At each end of a toy's row of six AA cells, one plate connects the last cell to a lead and carries up to 2.4 A: one plate meets a cell's plus pip, the other carries a soldered spring of 4.5 mm inside diameter that presses with 7 N. Measured down from the bay's roof, the cell's axis lies at 7.7 mm and the door at 15.7 mm; the plate goes up from below between two plastic ribs whose faces are 13.8 mm apart near the top, and the roof, 2 mm thick, has a slot of 3.6 x 1.1 mm for the connection. At the plus end a shoulder, 2.1 mm from the bay's wall, lets only the pip through, and the contact must stay behind it; 120,000 plates are needed a year.

I want one plate for both ends, so one feature has to serve pip and spring. It is an embossed cone, 1.3 mm high, 4.4 mm across at its foot and 1.8 mm at its top. At the plus end it reaches 1.7 mm from the wall, 0.4 mm behind the shoulder, so a flat cell end can't touch it. That holds only while the plate lies against the wall: the slot leaves it 0.7 mm of play, enough to bring the cone 0.3 mm past the shoulder. So the plate must be held against the wall as it is pressed in; the barbs then keep it there. At the minus end its foot centres the 4.5 mm spring for soldering.

The plate is 13.2 x 15.4 mm, stamped from 0.4 mm mild steel. Nickel plating keeps the contact clean and takes solder. A barb on each edge makes it 14.2 mm wide near the top, so it bites about 0.2 mm into each rib and needs no other fastening. The barbs slope toward the top, so it goes in easily and resists coming out.

A tag 3 mm wide passes the roof and stands about 5 mm above it, with a 1.4 mm hole for the lead.

The model, in CadQuery:

```python
"""End contact. y points up from its lower edge, which lies 15.5 below the bay's roof; z points from the bay's wall to the cell.

CELL_Z, BAY_TOP and CONTACT_Z are heights above the ground on which the toy stands.
"""

import cadquery as cq

CELL_PITCH = 15
CELL_Z = 20.9
STRIP, BUTTON_D, BUTTON_HIGH = 0.4, 1.8, 1.3  # the contact plates and their embossed buttons
BAY_TOP = 28.6
CONTACT_Z = 13.1  # lower edge
CONTACT_HIGH = BAY_TOP - CONTACT_Z - 0.1
CONTACT_STEM, CONTACT_BARB, CONTACT_TAG, TAG_HOLE = 1.2, 0.5, (3, 7), 1.4  # the stem is the plastic rib beside the plate; a barb bites into it
TAG_HOLE_Y = CONTACT_HIGH + CONTACT_TAG[1] - 1.8


def contact_buttons(cells):
    return [(CELL_PITCH * (k - (cells - 1) / 2), CELL_Z - CONTACT_Z) for k in range(cells)]


def contact_width(cells):
    return cells * CELL_PITCH - CONTACT_STEM - 0.6


def contact_barb(cells, side):
    edge = contact_width(cells) / 2
    tip = edge + CONTACT_BARB
    return [(side * edge, CONTACT_HIGH - 3), (side * tip, CONTACT_HIGH - 3), (side * tip, CONTACT_HIGH - 2.4), (side * edge, CONTACT_HIGH - 0.8)]


cells = 1

contact = cq.Workplane("XY").box(contact_width(cells), CONTACT_HIGH, STRIP, centered=(True, False, False))
for side in (1, -1):
    contact = contact.union(cq.Workplane("XY").polyline(contact_barb(cells, side)).close().extrude(STRIP))
if cells == 1:
    tag = (
        cq.Workplane("XY")
        .moveTo(0, CONTACT_HIGH + CONTACT_TAG[1] / 2)
        .rect(*CONTACT_TAG)
        .moveTo(0, TAG_HOLE_Y)
        .circle(TAG_HOLE / 2)
        .extrude(STRIP)
    )
    contact = contact.union(tag)

button = cq.Solid.makeCone(BUTTON_D / 2 + BUTTON_HIGH, BUTTON_D / 2, BUTTON_HIGH)
buttons = cq.Workplane("XY").pushPoints(contact_buttons(cells)).eachpoint(lambda loc: button.moved(loc))
contact = contact.union(buttons.translate((0, 0, STRIP))).cut(buttons)

result = contact
```
